The left fin of a drone is a frame 25.5 mm thick that needs a smooth skin on its inboard side, which also stiffens it in twist. From the rudder's hinge line and the fin's foot, the leading edge lies 533 mm ahead at the foot, 422 at 32 mm up, 331 at 92, 275 at 252 and 231 at the top, 347 mm up; a 4 mm rear spar stands 15 mm ahead, ribs lie 182 and 262 mm up, and the rudder's nose has a 13 mm radius. The horizontal tail is bolted against the inboard side at 262 mm, with M4 bolts 143 and 203 mm ahead and a cable between them at 173 mm, and it brings up to 60 N; ten skins are needed a year.

The bolts clamp this skin against the rib, so beyond that it carries only air load and twist. Formed ABS 1.15 mm thick, from 1.2 mm sheet, is enough, and one shallow tool makes it at ten a year.

Most of it is flat. Only the foremost 48 mm curves in to the leading edge, where it meets the opposite skin. I keep that edge 0.09 mm off the seam for glue. 

The rear edge stops 8 mm ahead of the hinge line. The skin's inner corner there is 15.1 mm from the hinge line, so the rudder's nose turns 2.1 mm clear of it. Two 4.5 mm holes pass the bolts and a 12 mm hole the cable. The skin is painted outside and left bare where it is glued.

The part in CadQuery (millimetres):

```python
"""Left fin inner skin. x runs forward from the rudder's hinge line, y outboard from the fin's middle, z up; the fin's foot lies at z = 388."""

import math
import cadquery as cq

SKIN = 1.15
GLUE = 0.1
SEAM = 0.09
CLEAR = {3: 3.4, 4: 4.5, 5: 5.5, 6: 6.6, 8: 9}
HALF = 14  # half the fin's thickness, skins included
SHROUD = 8
STAB_X = -2135
STAB_Z = 650
TAIL_NOSE = 48
STAB_BOLTS = (40, 100)
STAB_WAY = 70
FIN_X = -2238
FIN_FOOT = 388
FIN_HEAD = 735
FIN_EDGE = [(380, 560), (400, 492), (420, 422), (445, 368), (480, 331), (540, 303), (640, 275), (700, 252), (745, 225)]  # z, leading edge
FIN_WAY = STAB_X - FIN_X + STAB_WAY
FAR = 4000


def between(rows, x):
    """The row at x, on smooth curves that pass through the given rows and never overshoot them."""
    k = min(max(sum(row[0] <= x for row in rows) - 1, 0), len(rows) - 2)
    rates = [[(v - u) / (b[0] - a[0]) for u, v in zip(a, b)] for a, b in zip(rows, rows[1:])]
    slopes = [rates[0], *([2 * p * q / (p + q) if p * q > 0 else 0 for p, q in zip(a, b)] for a, b in zip(rates, rates[1:])), rates[-1]]
    step = rows[k + 1][0] - rows[k][0]
    t = (x - rows[k][0]) / step
    return [(1 + 2 * t) * (1 - t) ** 2 * a + t * (1 - t) ** 2 * step * p + t * t * (3 - 2 * t) * b + t * t * (t - 1) * step * q
            for a, b, p, q in zip(rows[k], rows[k + 1], slopes[k], slopes[k + 1])]


def bezier(poles, t):
    while len(poles) > 1:
        poles = [a + (b - a) * t for a, b in zip(poles, poles[1:])]
    return poles[0]


def inset_curve(poles, inset, rake=0):
    """Points on a Bezier curve in a level plane, moved to its left by inset; further where a raked edge cuts the wall aslant."""
    points, rates = [], [b - a for a, b in zip(poles, poles[1:])]
    for k in range(17):
        t = (k / 16) ** 1.5
        way = bezier(rates, t).normalized()
        left = cq.Vector(-way.y, way.x * (k > 0 or abs(way.y) < 0.5)).normalized()
        points.append(bezier(poles, t) + cq.Vector(left.x * (1 + rake * rake), left.y) * (inset / math.hypot(1, rake * left.x)))
    return points


def fin_level(z):
    """The fin's leading edge at height z, and its rake there."""
    return between(FIN_EDGE, z)[1], between(FIN_EDGE, z - 0.5)[1] - between(FIN_EDGE, z + 0.5)[1]


def fin_heights(count=36):
    return [FIN_FOOT + (FIN_HEAD - FIN_FOOT) * (k / count) ** 1.5 for k in range(count + 1)]


def skin_section(z, face):
    """The skin's section at height z: a rounded nose and a flat."""
    nose, rake = fin_level(z)
    run = min(TAIL_NOSE, 0.5 * nose)
    poles = [
        cq.Vector(nose, 0),
        cq.Vector(nose - 0.5, face * 0.6 * HALF),
        cq.Vector(nose - 0.5 * run, face * HALF),
        cq.Vector(nose - run, face * HALF),
    ]
    outer = inset_curve(poles, 0)
    inner = inset_curve(poles, face * SKIN, rake)
    return (
        cq.Workplane("XY", origin=(0, 0, z))
        .spline(outer, parameters=list(range(17)))
        .lineTo(SHROUD, face * HALF)
        .lineTo(SHROUD, face * (HALF - SKIN))
        .lineTo(inner[-1].x, inner[-1].y)
        .spline(inner[::-1], parameters=list(range(17)))
        .close()
        .val()
    )


def fin_skin_holes(face):
    return [(STAB_X - FIN_X + x, CLEAR[4]) for x in STAB_BOLTS] + [(FIN_WAY, 12)] * (face < 0)


face = -1

skin = cq.Workplane(obj=cq.Solid.makeLoft([skin_section(z, face) for z in fin_heights()]))
room = (
    cq.Workplane("XY")
    .box(FAR, 20 - SEAM, FIN_HEAD - FIN_FOOT - 2 * GLUE, centered=False)
    .translate((0, -20, FIN_FOOT + GLUE))
)
skin = skin.intersect(room)

for x, d in fin_skin_holes(face):
    skin = skin.cut(cq.Workplane("XZ").center(x, STAB_Z).circle(d / 2).extrude(20, both=True))

result = skin
```
